Design the propeller for the two clockwise rotors (seen from above) of a 56 g quadcopter.
- Thrust: 0.31 N upward at 21,500 rpm, from a motor rated at 1.8 mN·m, with 4.5 mN·m at stall.
- Shaft: plain hardened steel, 1.0 mm in diameter, standing 5 mm out of the motor's top face. A boss 3 mm across and 0.3 mm high surrounds it and must not be touched.
- Neighbours: rotors of the same diameter turn on axes 70.7 mm away. A fixed 1.4 mm cable stands upright 36.6 mm from the axis.
- Screw heads lie under the disc, their tops 1.4 mm below the motor's top face.
- It must stay on the shaft at 40 °C, yet a pilot can replace it.
- Quantity: 20,000 a year.

A diameter of 65 mm leaves 5.6 mm to the next disc and 3.3 mm to the cable. Two blades with about 38 mm of pitch outboard are widest, 7.6 mm seen from above, at half radius. Their roots are thickened to 1.7 mm, measured upright (about 1.55 mm square to the blade), where they meet the hub.

I mould it in PA6, which is tough enough for knocks and gives a little on the shaft. The hub is 4.4 mm across and parts at its widest, 2.5 mm up, with 1° of draft each way. The bore starts at 1.01 mm to guide the shaft, then grips at 0.97 mm over 3 mm. No bore may exceed 0.98 mm, gauged after the nylon has taken up water. With a warm, relaxed modulus of 300 MPa, that gives about 4 MPa and 0.25 x 4 x π x 1² x 3 / 2 = 4.7 mN·m. This is ample for running but only level with stall, so it needs a test.

The shaft's end stops on a shoulder 4 mm deep, which keeps the hub 0.7 mm off the boss. A 0.6 mm vent lets the air out.

CAD program (build123d, mm):

```python
"""Propeller CW. z = 0 is the underside of the hub, 1 mm above the motor's top face."""

import math
from build123d import *

HUB_D, HUB_H, HUB_EDGE = 4.4, 5, 0.3
HUB_BORE, HUB_DEPTH, HUB_VENT, HUB_LEAD_IN = 1.01, 4, 0.6, 0.3  # guides the plain 1 mm shaft, off a stepped core pin ground to 0.005
GRIP_D, GRIP_L, GRIP_LEAD_IN = 0.97, 3, 0.1  # the bore's far end is a press fit on the shaft
DRAFT = 1
BLADE_Z = 2.5
BLADE_EDGE = 0.45
CAMBER = 0.04  # of the chord
BLADE = [(0.8, 3.9, 22, 1.3), (4, 5.1, 25, 1.3), (8, 6.4, 26, 1.2), (12, 7.3, 24, 1.1), (16, 7.6, 21, 1.05), (20, 7.5, 17, 1),
         (24, 6.9, 14, 0.95), (27.5, 5.9, 12.5, 0.9), (30.2, 4.8, 11.5, 0.85), (31.8, 4, 11, 0.8), (32.5, 3.3, 10.5, 0.8)]
CUFF = [(1.2, 3.2, 22, 1.7), (5.3, 3.4, 25, 1.6)]  # the thickened blade root
CUFF_EDGE = 1.35


def camber_line(chord, angle, hand, place):
    """Across and up, at a place from -1 (trailing edge) to 1 (leading edge)."""
    across = place * chord / 2
    return hand * across, BLADE_Z + across * math.tan(math.radians(angle)) + CAMBER * chord * (0.5 - place**2)


def blade_section(radius, chord, angle, thickness, hand, edge=BLADE_EDGE):
    places = (-1, -0.7, -0.35, 0, 0.35, 0.7, 1)
    with BuildSketch(Plane.YZ.offset(radius)) as section:
        with BuildLine():
            faces = []
            for side in (1, -1):
                points = []
                for place in places:
                    y, z = camber_line(chord, angle, hand, place)
                    points.append((y, z + side * (edge + (thickness - edge) * (1 - place**4) * (1 + 0.15 * place)) / 2))
                faces.append(Spline(*points))
            for end in (0, 1):
                Line(faces[0] @ end, faces[1] @ end)
        make_face()
    return section.sketch


hand = -1

blade_sections = [blade_section(*station, hand) for station in BLADE]
cuff_sections = [blade_section(*station, hand, CUFF_EDGE) for station in CUFF]
with BuildPart() as blade:
    loft(blade_sections)
    loft(cuff_sections)
lean = math.tan(math.radians(DRAFT))
with BuildPart() as propeller:
    with BuildSketch(Plane.XZ) as hub:
        Polygon((0, 0), (HUB_D / 2 - lean * BLADE_Z, 0), (HUB_D / 2, BLADE_Z), (HUB_D / 2 - lean * (HUB_H - BLADE_Z), HUB_H), (0, HUB_H), align=None)
        fillet([v for v in hub.vertices() if v.X > 0 and abs(v.Y - BLADE_Z) > 1], HUB_EDGE)
    revolve(axis=Axis.Z)
    with PolarLocations(0, 2):
        add(blade.part)
    with BuildSketch(Plane.XZ):  # lead-in, guide, grip, the shoulder for the shaft's end, and the vent
        guide, grip, grip_z = HUB_BORE / 2, GRIP_D / 2, HUB_DEPTH - GRIP_L
        Polygon((0, 0), (guide + HUB_LEAD_IN, 0), (guide, HUB_LEAD_IN), (guide, grip_z - GRIP_LEAD_IN), (grip, grip_z), (grip, HUB_DEPTH),
                (HUB_VENT / 2, HUB_DEPTH), (HUB_VENT / 2, HUB_H), (0, HUB_H), align=None)
    revolve(axis=Axis.Z, mode=Mode.SUBTRACT)

result = propeller.part
```
